A light sensor has to look across a conveyor and see pallets come in. It needs a holder on the conveyor's beam. Heights count from the middle of a slot in the beam's upright side face.

- The slot takes M5 nuts, each 20 mm long, and runs the beam's full length. The holder must be movable along it and must not turn.
- The beam's side is flat from 43 mm below the slot to 37 above; a guide rail goes on to 47.
- The sensor's underside belongs at height 45. Its base is 24 × 24 mm, flush with the beam's side face, with two M3 screws from above, 12 mm apart and 6 mm from that face.
- Its plug points along the beam and adds 30 mm.
- The sensor weighs 50 g. The conveyor rides on a lift that stops with a jolt.
- 20 a year, indoors.

One sensor on one beam, twenty times a year: a milled block of 6061 does it without bending tools, and it won't shake when the lift stops.

Two M5 screws into the slot keep it from turning. Their nuts are 20 mm long, so I set the screws 26 mm apart, which leaves 6 mm between the nuts. With 9 mm beyond each screw the block is 44 mm wide. Sensor and plug together are 54 mm long, so with the sensor flush with one end of the block, the plug stands out 10 mm past the other. Keep that much of the beam free beside the holder.

The block reaches from 19 mm below the slot to 45 above it, where the sensor sits. It is 12 mm thick, so the M3 threads, 6 mm from the beam, run down its middle with 4.5 mm of metal on each side. The sensor overhangs the front by 12 mm, which is harmless at 50 g. The lower corners are rounded to 4 mm, and the block is anodised black.

The part in CadQuery (millimetres):

```python
"""Sensor holder."""

import cadquery as cq

PITCH = {3: 0.5, 4: 0.7, 5: 0.8, 6: 1, 8: 1.25, 10: 1.5}
CLEARANCE = {3: 3.4, 4: 4.5, 5: 5.5, 6: 6.6, 8: 9, 10: 11}
SIDES = (1, -1)
holder_w = 44
holder_t = 12
holder_low = -19
holder_top = 45

sensor_screws = [(x, -holder_t / 2) for x in (-16, -4)]

piece = (
    cq.Workplane("XZ")
    .center(0, (holder_low + holder_top) / 2)
    .rect(holder_w, holder_top - holder_low)
    .extrude(holder_t)
    .edges("|Y and <Z")
    .fillet(4)
)

# slot
piece = (
    piece.faces("<Y")
    .workplane(origin=(0, 0, 0))
    .pushPoints([(s * 13, 0) for s in SIDES])
    .hole(CLEARANCE[5])
)

# sensor
piece = (
    piece.faces(">Z")
    .workplane(origin=(0, 0, 0))
    .pushPoints(sensor_screws)
    .cboreHole(3 - PITCH[3], 3, 8, depth=8 + 3 * PITCH[3])
)

result = piece
```
